A fork truck lifts a 1,525 kg robot by four of these, two on each side of its base, and each must guide and carry a tine of 100 x 60 mm. It mounts on an upright machine face with two tapped M12 holes, 80 mm apart on a level line. Measured from the middle between those holes, the tine's centre line runs level along the face, 5 mm higher and 75 mm out. The face is flat from 16 mm above the holes to well below them. Reckon with 3.74 kN upward on each, and with uneven lifts where two carry everything. They stay on the robot indoors. We need 2,000 a year.

The tine needs a closed ring, and rectangular steel tube already is one. I saw 140 mm lengths of 150 x 100 x 10 mm S235, which leaves an opening of 130 x 80 mm. The screw heads inside take 12 mm of the width, so the tine has 18 mm to spare across and 20 in height. No weld is needed.

If the upper wall worked alone as a cantilever, 3,740 N at 65 mm on a section of 140 x 10² / 6 = 2,333 mm³ would give 104 MPa. With two pockets carrying all, that doubles to 208 MPa, under the yield of 235, but the closed ring shares the bending with the lower wall. The screws resist 3.74 kN x 75 mm over the 16 mm of face above them: 17.5 kN, or 8.8 kN each, which M12 bears even when doubled.

The inner wall has two 13.5 mm holes. Opposite them, 24 mm holes in the outer wall let screw heads and key through. Tumbling takes the burrs off before paint.

The model, in FreeCAD:

```python
"""Fork pocket. It mounts on z = 0, with +x up on the robot and the tine along y. The origin is 5 mm above the middle between the screw holes."""

import FreeCAD as App
import Part
from FreeCAD import Vector

CLEAR = {3: 3.4, 4: 4.5, 5: 5.5, 6: 6.6, 8: 9, 10: 11, 12: 13.5, 16: 17.5}
POCKET = (150, 100, 10, 140)
POCKET_SPOTS = [(-5, -40), (-5, 40)]


def block(w, h, y0, y1, z0, r):
    """A block along y that lies on z = z0, with its long edges rounded."""
    box = Part.makeBox(w, y1 - y0, h, Vector(-w / 2, y0, z0))
    return box.makeFillet(r, [e for e in box.Edges if e.BoundBox.YLength > (y1 - y0) / 2])


def tube(w, h, wall, y0, y1, r):
    """A rectangular tube along y that lies on z = 0."""
    outside = block(w, h, y0, y1, 0, r)
    return outside.cut(block(w - 2 * wall, h - 2 * wall, y0, y1, wall, r - wall))


part = tube(POCKET[1], POCKET[0], POCKET[2], -POCKET[3] / 2, POCKET[3] / 2, 2 * POCKET[2])

# Screw holes in the lower wall, and holes above them for the screw heads and the key
for x, y in POCKET_SPOTS:
    part = part.cut(Part.makeCylinder(CLEAR[12] / 2, POCKET[2] + 2, Vector(x, y, -1)))
    part = part.cut(Part.makeCylinder(24 / 2, POCKET[2] + 2, Vector(x, y, POCKET[0] - POCKET[2] - 1)))

result = part
Part.show(result)
```
